- Blanks an unused camera window in the front wall of a spray drone's body. Spray and hose water must stay out.
- The window is 38 × 16 mm with 3 mm corners, in a flat face.
- Two M3 threaded inserts lie in that face, 27 mm either side of the window's centre, in holes that go right through the wall; screws are M3 × 8, put in with medium thread lock.
- A foam gasket, 1.5 mm thick, surrounds the window: 45 × 23 mm outside, 38 × 15 mm inside. It should end up squeezed by a third.
- No load beyond the gasket's push and a knock in handling.
- 2,000 a year.

The real task is to squeeze foam evenly with only two screws. I let the cover stop on hard feet: a 7.5 mm boss round each screw stands 1 mm high, so the 1.5 mm foam always ends at 1 mm however hard the screws are turned. The bosses start 23.25 mm from the centre, just outside the foam. The screws thus lie outside the seal, and their holes open into the body: the thread lock must fill the threads all round, or water creeps in along them.

A 66 × 24 mm plate, 2.5 mm thick, spans the screws. Behind it a hollow spigot of 37.6 × 14.8 mm centres both foam and cover in the window. It is cored out to leave a wall of about 1.4 mm, so the visible face has no thick patch to sink.

It is moulded in PA6-GF30 in one draw, with tapered sides and no side cores.

The model, in build123d:

```python
"""Nose cover."""

import math
from build123d import *

Z = Vector(0, 0, 1)
CUT = Mode.SUBTRACT
DRAFT = 0.6
M3_CLEAR = 3.4
COVER_SCREW_X = 27
COVER_T = 2.5
COVER_GAP = 1


def level(z):
    return Plane.XY.offset(z)


def rect(x0, y0, x1, y1):
    return [(x0, y0), (x1, y0), (x1, y1), (x0, y1)]


def outline(points, plane=Plane.XY, radius=0):
    with BuildSketch(plane) as sketch:
        Polygon(*points, align=None)
        if radius:
            fillet(sketch.vertices(), radius)
    return sketch.sketch


def boss(at, way, d, length, draft=DRAFT, mode=Mode.ADD):
    """A round boss, or one at each of a list of points, of diameter d at its foot; it narrows by the draft."""
    tip = d / 2 - length * math.tan(math.radians(draft))
    planes = [Plane(p, z_dir=way) for p in (at if isinstance(at, list) else [at])]
    add([Solid.make_cone(d / 2, tip, length, p) if draft else Solid.make_cylinder(d / 2, length, p) for p in planes], mode=mode)


def hole(at, way, d, depth, draft=0):
    boss(at, way, d, depth, draft, CUT)


def cross_hole(at, way, d, span=60):
    hole(Vector(at) - way * (span / 2), way, d, span)


with BuildPart() as cover:
    extrude(outline(rect(-33, -12, 33, 12), radius=5), COVER_T, taper=5)
    extrude(outline(rect(-18.8, -7.4, 18.8, 7.4), Plane.XY.reverse(), 3), 2.5, taper=3)
    extrude(outline(rect(-17.4, -6, 17.4, 6), level(-2.5), 2), 2.5, taper=3, mode=CUT)
    for x in (-COVER_SCREW_X, COVER_SCREW_X):
        boss((x, 0, 0), -Z, 7.5, COVER_GAP, 5)
        cross_hole((x, 0, 0), Z, M3_CLEAR)

result = cover.part
```
